- Upper housing of a running toy mouse, worn under a 2 mm plush cover. 200,000 a year.
- Datum in mm: x rearward with the rear axle at 21, y from the middle, z from the floor.
- Base: parts at z 9, where its outline is 83 x 56. Its lip, 1 high, stands 1.15 inside that outline.
- Base towers with 2 mm through holes, reached from below, end at z 17 at (-18.5, ±13.3) and (34.2, ±8.7). Their tapping screws are 1.7 x 6, with the heads seated at z 15.8.
- Clear the speaker (to z 28.8 at x -20.5), the cell (to z 25.2, x -7.3 to 12.7) and the wheel arches (to z 19.9, y ±20.3).
- A finger pushes the board up at (3.5, 18.4). Its top is at z 13.8 and its nearest screw at x -7.
- The tail's tongue, 2 x 6, comes down at x 37.5 to 39.5 and hooks forward under an edge at z 11.3.
- A paw presses with 100 N. Light and sound must get out.

The load from above and the mouse's back both ask for a dome. I mould it in translucent ABS, 1.5 mm thick with its crown at z 40, so lamps inside can glow through. The 100 N stays a press test.

Everything inside points down, the way the core leaves. Four 3.8 mm posts meet the base's towers, with 1.35 mm pilot holes for thread-forming screws. The rim keeps a 1 mm outer lip that laps the base's.

A 1.2 mm rib ends 0.2 mm above the board, beside the button, and stops the board from tilting under a finger. Seven 2.8 mm sound holes run vertically, so they need no slide.

In the rump, a pocket 2.2 mm long and 6.2 mm wide takes the tail's tongue. It is open below, so the barb catches under its front wall. Above z 15.8 it opens rearward to let the tail out.

CAD program (FreeCAD, mm):

```python
"""Shell."""

import math
import FreeCAD as App
import Part
from FreeCAD import Vector

NOSE_X, RUMP_X, WIDTH, HEIGHT = -43, 44, 60, 42
BELT_Z = 10  # the widest level
CROWN_X = 20  # the back is highest here
HIP = 0.51  # the widest place, as a share of the length
SNOUT = 0.4  # how much the front draws in from an ellipse
HAUNCH = 2.7  # how full the rear is: 2 is an ellipse
FACE_FULL, RUMP_FULL, FLANK_FULL = (2.6, 2.7), (1.4, 2.5), (1.7, 2)  # how full each profile is at the belt and at the crown
TUCK = 2  # how far the cover draws in under the belt
PLUSH = 2
HEM_LOW = 2
TONGUE_X = (37.5, 39.5)
TONGUE_W = 6
POCKET_Z = 11.3, 15.8  # its pocket in the rump
DRAFT = 1
WALL, RIB = 1.5, 1.2
SPLIT_Z = 9  # shell and gear cover part from the base at the height of the axle
LIP = 1
LIP_PLAY = 0.15
PILOT_D = 1.35
PILOT_DEPTH = 5.6
BOSS_D = 3.8
TOWERS, TOWER_Z = [(x, side * y) for x, y in ((-18.5, 13.3), (34.2, 8.7)) for side in (-1, 1)], 17
PLAY = 0.1
WELL_TOP = 12.3
BOARD_Z, BOARD_T = 12.2, 1.6
BOARD_TOP = BOARD_Z + BOARD_T
BACKING = (7.9, 9.1), (16, 30)  # the shell's rib behind the button
SPEAKER_D = 15
SPEAKER_Z = WELL_TOP + WALL + SPEAKER_D / 2
GRILLE_X, GRILLE_D, GRILLE_PITCH = -22, 2.8, 4.3


def skin_point(turn, rise):
    """A point of the cover's outside: degrees round from the tail, and up from the belt."""
    if rise < 0:
        z = BELT_Z + math.radians(rise) * (HEIGHT - BELT_Z)
        tuck = TUCK * ((BELT_Z - z) / (BELT_Z - HEM_LOW)) ** 3
        front, back, half = NOSE_X + tuck, RUMP_X - tuck, WIDTH / 2 - tuck
    else:
        share = math.sin(math.radians(rise))
        face, rump, flank = ((1 - share ** low) ** (1 / high) for low, high in (FACE_FULL, RUMP_FULL, FLANK_FULL))
        z = BELT_Z + share * (HEIGHT - BELT_Z)
        front, back, half = CROWN_X + (NOSE_X - CROWN_X) * face, CROWN_X + (RUMP_X - CROWN_X) * rump, WIDTH / 2 * flank
    hip, c, s = front + HIP * (back - front), math.cos(math.radians(turn)), math.sin(math.radians(turn))
    if c < 0:
        return Vector(hip + (hip - front) * c, half * s * (1 - SNOUT * c * c), z)
    out = (c ** HAUNCH + abs(s) ** HAUNCH) ** (-1 / HAUNCH)
    return Vector(hip + (back - hip) * c * out, half * s * out, z)


def on_skin(turn, rise):
    """That point, and the way out there."""
    around = skin_point(turn + 0.5, rise) - skin_point(turn - 0.5, rise)
    up = skin_point(turn, rise + 0.5) - skin_point(turn, rise - 0.5)
    out = around.cross(up)
    out.normalize()
    return skin_point(turn, rise), out


MERIDIANS = [[on_skin(turn, rise) for rise in range(-24, 90)] for turn in range(45, 405, 10)]


def level(depth, z):
    """The outline at height z of the surface that lies depth under the cover's outside."""
    points = []
    for meridian in MERIDIANS:
        line = (point - out * depth for point, out in meridian)
        below = next(line)
        above = next(line)
        while above.z < z:
            below = above
            above = next(line)
        points.append(below + (above - below) * ((z - below.z) / (above.z - below.z)))
    curve = Part.BSplineCurve()
    curve.interpolate(Points=points, PeriodicFlag=True, Parameters=[float(k) for k in range(len(points) + 1)])
    return Part.Wire([curve.toShape()])


def skin(depth):
    """The solid body, less depth all round."""
    dome = HEIGHT - depth - BELT_Z
    heights = [BELT_Z * k / 5 for k in range(5)] + [BELT_Z + dome * math.sin(math.radians(a)) for a in (0, 4, *range(9, 82, 6), 85, 87)]
    return Part.makeLoft([level(depth, z) for z in heights], True, False, False, 8)


def about(middle, width):
    return middle - width / 2, middle + width / 2


def rounded_rectangle(x, y, z, r):
    """The outline from x[0] to x[1] and y[0] to y[1], with corners of radius r."""
    centres = (x[1] - r, y[1] - r), (x[0] + r, y[1] - r), (x[0] + r, y[0] + r), (x[1] - r, y[0] + r)
    arcs = [Part.makeCircle(r, Vector(cx, cy, z), Vector(0, 0, 1), 90 * k, 90 * k + 90) for k, (cx, cy) in enumerate(centres)]
    edges = []
    for k, arc in enumerate(arcs):
        edges += [Part.makeLine(arcs[k - 1].Vertexes[-1].Point, arc.Vertexes[0].Point), arc]
    return Part.Wire(edges)


def block(x, y, wide, narrow, r=0.5, at=SPLIT_Z):
    """A block or pocket with draft, from height wide down to height narrow; x and y hold at height at."""
    outlines = []
    for z in (narrow, wide):
        more = (z - at) * math.tan(math.radians(DRAFT))
        outlines.append(rounded_rectangle((x[0] - more, x[1] + more), (y[0] - more, y[1] + more), z, r + more))
    return Part.makeLoft(outlines, True, True)


def post(place, d, wide, narrow):
    """A boss or hole with draft; d holds at its narrow end."""
    height = abs(narrow - wide)
    return Part.makeCone(d / 2 + height * math.tan(math.radians(DRAFT)), d / 2, height, Vector(*place, wide), Vector(0, 0, narrow - wide))


def pilot(place, mouth, way):
    """The pilot hole of a thread-forming screw, with its lead-in."""
    start, along = Vector(*place, mouth), Vector(0, 0, way)
    hole = Part.makeCylinder(PILOT_D / 2, PILOT_DEPTH, start, along)
    lead_in = Part.makeCone(PILOT_D / 2 + 0.3, PILOT_D / 2 - 0.1, 0.4, start, along)
    return hole.fuse(lead_in)


INSIDE = PLUSH + WALL  # depth of the room in the shell
IN_WALL = PLUSH + WALL * 2 / 3  # ribs and bosses end in the wall, at this depth


def tail_pocket():
    """The pocket for the tail's tongue, and the niche over it that the tail leaves by."""
    x, y = (TONGUE_X[0] - PLAY, TONGUE_X[1] + PLAY), about(0, TONGUE_W + 2 * PLAY)
    pocket = block(x, y, POCKET_Z[1], POCKET_Z[0], 0.1, at=POCKET_Z[0])
    niche = block((x[0], RUMP_X), y, HEIGHT, POCKET_Z[1], 0.1, at=POCKET_Z[0])
    return pocket.fuse(niche).removeSplitter()


def make_shell():
    fittings = [post(place, BOSS_D, HEIGHT, TOWER_Z) for place in TOWERS]
    fittings.append(block(*BACKING, HEIGHT, BOARD_TOP + 2 * PLAY, 0.3, at=BOARD_TOP))
    fittings.append(block((TONGUE_X[0] - PLAY - RIB, RUMP_X), about(0, TONGUE_W + 2 * (PLAY + RIB)), HEIGHT, POCKET_Z[0], at=POCKET_Z[0]))
    room = skin(IN_WALL)
    fittings = [fitting.common(room) for fitting in fittings]

    shell = skin(PLUSH).common(Part.makeBox(198, 198, 90, Vector(-99, -99, SPLIT_Z)))
    shell = shell.cut(skin(INSIDE))
    lip = Part.Face(level(PLUSH + LIP, BELT_Z)).translated(Vector(0, 0, LIP_PLAY))
    shell = shell.cut(lip.extrude(Vector(0, 0, -2)))  # takes the base's lip
    for fitting in fittings:
        shell = shell.fuse(fitting)
    for place in TOWERS:
        shell = shell.cut(pilot(place, TOWER_Z, 1))
    shell = shell.cut(tail_pocket())

    centre = Vector(GRILLE_X, 0, SPEAKER_Z)  # sound holes
    holes = [centre]
    for k in range(6):
        angle = math.radians(30 + 60 * k)
        holes.append(centre + Vector(math.cos(angle), math.sin(angle), 0) * GRILLE_PITCH)
    for hole in holes:
        shell = shell.cut(Part.makeCylinder(GRILLE_D / 2, HEIGHT - SPEAKER_Z, hole))
    return shell


result = make_shell()
Part.show(result)
```
